This part closes the lower end of an outdoor sheet-steel meter box and holds the cover's latch. Datum: middle of the back wall's inner face, at the box's lower edge.

- Side walls: inner faces 161.6 mm left and right. Cover: inner face 124 mm forward, front face 125.5 mm.
- The cover's foot has a notch 36 mm wide and 3.9 mm high, centred, for whatever reaches the latch.
- The latch's hook is 1.5 mm thick and drops vertically in a plane 126.95 mm forward. It must be caught just above the box's lower edge, where it sweeps from 8.1 mm left to 10.4 mm right of centre, seen from the front. Shut, it reaches 13.7 mm right 10 mm below that edge.
- The latch's rivet, 31.5 mm right of centre and 6.5 mm up, stands 4 mm in behind the cover and is 6.6 mm across there.
- Conduit entries, closed until needed, 50.5 mm forward: 28.2 mm at the centre; 35, 50, 62.7 and 75.4 mm concentric, 100 mm to each side.
- Rain that gets in must run out. The part stays in the box for life.
- 20,000 a year.

The part is a shallow tray of 1.5 mm galvanised steel, made in a progressive die and painted after welding. Flanges 16 mm high turn up on all four sides; those at the back and sides give the spot welds their lap. They stop 4 mm short of each corner, and the open corners drain the box.

The keeper is a tongue of the same sheet, so the latch needs no extra piece. It is 32 mm wide, which leaves 2 mm each side in the cover's notch. Its slot is 22 x 3.4 mm: the hook sweeps 18.5 mm, and the rest is play for a cover that hangs loosely. The front flange is cut away for 42 mm either side of centre, so that the tongue can run out flat and the latch's rivet has room behind the cover.

The knockouts are sheared with no metal removed and stay wedged in their cuts, where paint seals them. Each hangs on one tie of 32 degrees. The ties get wider outward, from 9.6 to 20.8 mm in the large nests, so the innermost folds first.

CAD program (FreeCAD, mm):

```python
"""Bottom. The origin is on the back wall's outer face, 1.5 behind the brief's datum; x runs right, y backward and z up."""

import FreeCAD as App
import Part
from FreeCAD import Vector
from math import atan2, cos, degrees, radians, sin, sqrt, tan

WIDTH = 330.2
DEPTH = 125.5
SHEET, PAINT_GAP = 1.5, 0.5
FRONT = -DEPTH - SHEET
SIDE_X = WIDTH / 2 - SHEET - PAINT_GAP
LAP = 16  # spot-welded flanges
KNOCKOUT_SMALL, KNOCKOUTS = (28.2, 22.2), (75.4, 62.7, 50, 35)  # UL 50: conduit of 3/4 and 1/2; 2 1/2, 2, 1 1/2 and 1 inch
KNOCKOUT_Y = -52
KNOCKOUT_STEP = 0.8
KNOCKOUT_TIE = 32  # degrees left uncut: one tie to a ring instead of three narrow ones
SHEAR = 0.06  # a shear takes no metal away, but is drawn this wide
KEEPER_W, KEEPER_OUT, KEEPER_SLOT = 32, 7, (22, 3.4)
WAVE_GAP = 0.7
FUZZY = 1e-7  # the tilted ties leave steps of less than 0.001


def strip(left, right, t, r):
    """Section of a sheet t thick, bent up at left and right with inside radius r."""
    return rounded(
        (left, LAP), (left, 0, r + t), (right, 0, r + t), (right, LAP),
        (right - t, LAP), (right - t, t, r), (left + t, t, r), (left + t, LAP),
    )


def rounded(*corners):
    """Polygon from corners (x, y) or (x, y, radius)."""
    points = [Vector(c[0], c[1], 0) for c in corners]
    turns = []
    for n, c in enumerate(corners):
        p = points[n]
        if len(c) == 2:
            turns.append([p])
            continue
        r = c[2]
        before = (points[n - 1] - p).normalize()
        after = (points[(n + 1) % len(points)] - p).normalize()
        half = before.getAngle(after) / 2
        middle = p + (before + after).normalize() * (r / sin(half) - r)
        turns.append([p + before * (r / tan(half)), middle, p + after * (r / tan(half))])
    edges = []
    for n, turn in enumerate(turns):
        if len(turn) == 3:
            edges.append(Part.Arc(*turn).toShape())
        edges.append(Part.LineSegment(turn[-1], turns[(n + 1) % len(turns)][0]).toShape())
    return Part.Face(Part.Wire(edges))


def mirrored(half):
    """Both halves of a run of corners that is symmetric about x = 0."""
    return [*half, *[(-x, *rest) for x, *rest in reversed(half)]]


def slot(length, width, y):
    """Slot along x, centred on (0, y)."""
    a, r = (length - width) / 2, width / 2
    return Part.Face(Part.Wire([
        Part.LineSegment(Vector(-a, y - r, 0), Vector(a, y - r, 0)).toShape(),
        Part.Arc(Vector(a, y - r, 0), Vector(a + r, y, 0), Vector(a, y + r, 0)).toShape(),
        Part.LineSegment(Vector(a, y + r, 0), Vector(-a, y + r, 0)).toShape(),
        Part.Arc(Vector(-a, y + r, 0), Vector(-a - r, y, 0), Vector(-a, y - r, 0)).toShape(),
    ]))


def knockout_rings(sizes, inward=False):
    """From the outside in: the way from each ring's tie to its free edge, its radius, the tie's distance from the centre,
    and its tilt: in and out by turns, or all inward."""
    rings = [((-1) ** n, d / 2, d / 2 * cos(radians(KNOCKOUT_TIE / 2))) for n, d in enumerate(sizes)]
    return [(way, r, tie, degrees(atan2(KNOCKOUT_STEP, r + tie)) * (1 if inward else way)) for way, r, tie in rings]


def lobe(way, r, tie):
    """What a shear of radius r frees, up to its tie."""
    h, low = sqrt(r**2 - tie**2), -5 * SHEET
    start, end = Vector(-way * tie, -way * h, low), Vector(-way * tie, way * h, low)
    arc = Part.Arc(start, Vector(way * r, 0, low), end).toShape()
    chord = Part.LineSegment(end, start).toShape()
    return Part.Face(Part.Wire([arc, chord])).extrude(Vector(0, 0, 10 * SHEET))


def knockout(part, face, rings):
    """Slug and rings are sheared through but for their ties, and stay wedged in the cut, which the paint seals.
    The ties lie on alternate sides and widen outward, so that the innermost folds first."""
    for way, r, tie, tilt in reversed(rings):
        inner = part.common([lobe(way, r - SHEAR, tie).translated(face)], FUZZY)
        part = part.cut([lobe(way, r, tie).translated(face)], FUZZY)
        hinge = face + Vector(-way * tie, 0, -SHEET if tilt > 0 else 0)
        part = part.fuse([inner.rotated(hinge, Vector(0, -way, 0), tilt)], FUZZY)
    return part


BOTTOM_KNOCKOUTS = [(Vector(x, KNOCKOUT_Y, SHEET), knockout_rings(KNOCKOUTS if x else KNOCKOUT_SMALL[:1], inward=True)) for x in (-100, 0, 100)]

x, back, front, gap = SIDE_X - SHEET, -SHEET, 0.2 - DEPTH, 42
corner = 2 * SHEET + 1  # the open corners drain the box

section = strip(front, back, SHEET, SHEET)
section.Placement = App.Placement(Vector(corner - x, 0, 0), App.Rotation(Vector(1, 1, 1), 120))
bottom = section.extrude(Vector(2 * (x - corner), 0, 0))

section = strip(-x, x, SHEET, SHEET)
section.Placement = App.Placement(Vector(0, back - corner, 0), App.Rotation(Vector(1, 0, 0), 90))
sides = section.extrude(Vector(0, -(back - front - 2 * corner), 0))
bottom = bottom.fuse(sides).removeSplitter()

bottom = bottom.cut(Part.makeBox(2 * gap, 2 * corner, LAP, Vector(-gap, front - corner, 0)))

# keeper
keeper = rounded(*mirrored([(gap - 3, front + corner), (gap - 3, front, 1), (KEEPER_W / 2, front, 1), (KEEPER_W / 2, FRONT - KEEPER_OUT, 4)]))
keeper = keeper.extrude(Vector(0, 0, SHEET))
keeper = keeper.cut(slot(*KEEPER_SLOT, FRONT - SHEET / 2 - WAVE_GAP).extrude(Vector(0, 0, SHEET)))
bottom = bottom.fuse(keeper).removeSplitter()

for face, rings in BOTTOM_KNOCKOUTS:
    bottom = knockout(bottom, face, rings)

result = bottom
Part.show(result)
```
